- Joins a motor's shaft to a propeller shaft inside a sealed thruster, and keeps the propeller shaft from being pulled out.
- Datum: the motor's mounting face, along the axis.
- Motor shaft: 3.98 mm, ends at 12.5 mm, with a flat 1.5 mm from its axis.
- Propeller shaft: 3.98 mm, from 13 to 22 mm, with the same depth of flat, centred at 17 mm.
- Ball bearing: front face at 22 mm; inner ring 4 to 6.9 mm across. Only this ring may be touched.
- Room: a fixed bore of 11 mm from 4.5 mm on; the motor's boss ends at 4 mm. A key reaches in at 8.5 mm.
- Torque 0.04 N m, peak 0.08; pull 7 N; 4,300 rpm.
- Dry and greasy. Six a year.

With 11 mm of bore and 18 mm of length there is no room for a flexible coupling, so this is a rigid sleeve, 10 mm across and 17 mm long. It clears the bore by 0.5 mm a side.

One reamed 4 mm bore takes both shafts and lines them up. An M3 set screw bears on each flat, at 8.5 and 17 mm. At 0.08 N m the force at the shaft's surface is only 0.08/0.002 = 40 N. Screws 3 mm long end 0.5 mm below the surface, so they turn freely in the bore.

The rear end narrows to 6.4 mm and rests on the bearing's inner ring alone. When the propeller pulls, the force passes there into the bearing.

Stainless 303 cuts cleanly and holds small threads. The sleeve is turned and reamed from bar, and the screw holes are drilled in a jig.

The model, in CadQuery:

```python
"""Coupling. Its nose bears on the bearing's inner ring, and takes the thrust astern.

z runs along the axis toward the propeller; the motor's mounting face is z = 70.
"""

import cadquery as cq

BEARING_BORE = 4
BEARING_AT = 92
COUPLING_D, COUPLING_FROM, COUPLING_SCREWS = 10, 75, (78.5, 87)

COUPLING_OUTSIDE = [(COUPLING_D / 2 - 0.3, COUPLING_FROM), (COUPLING_D / 2, COUPLING_FROM + 0.3), (COUPLING_D / 2, BEARING_AT - 1.8),
                    (3.2, BEARING_AT - 0.5), (3.2, BEARING_AT)]

screws = (
    cq.Workplane("YZ")
    .pushPoints([(0, z) for z in COUPLING_SCREWS])
    .circle(3 / 2)
    .extrude(COUPLING_D)
)

coupling = (
    cq.Workplane("XZ")
    .polyline([(BEARING_BORE / 2, COUPLING_FROM), *COUPLING_OUTSIDE, (BEARING_BORE / 2, BEARING_AT)])
    .close()
    .revolve(360, (0, 0, 0), (0, 1, 0))
    .cut(screws)
)

result = coupling
```
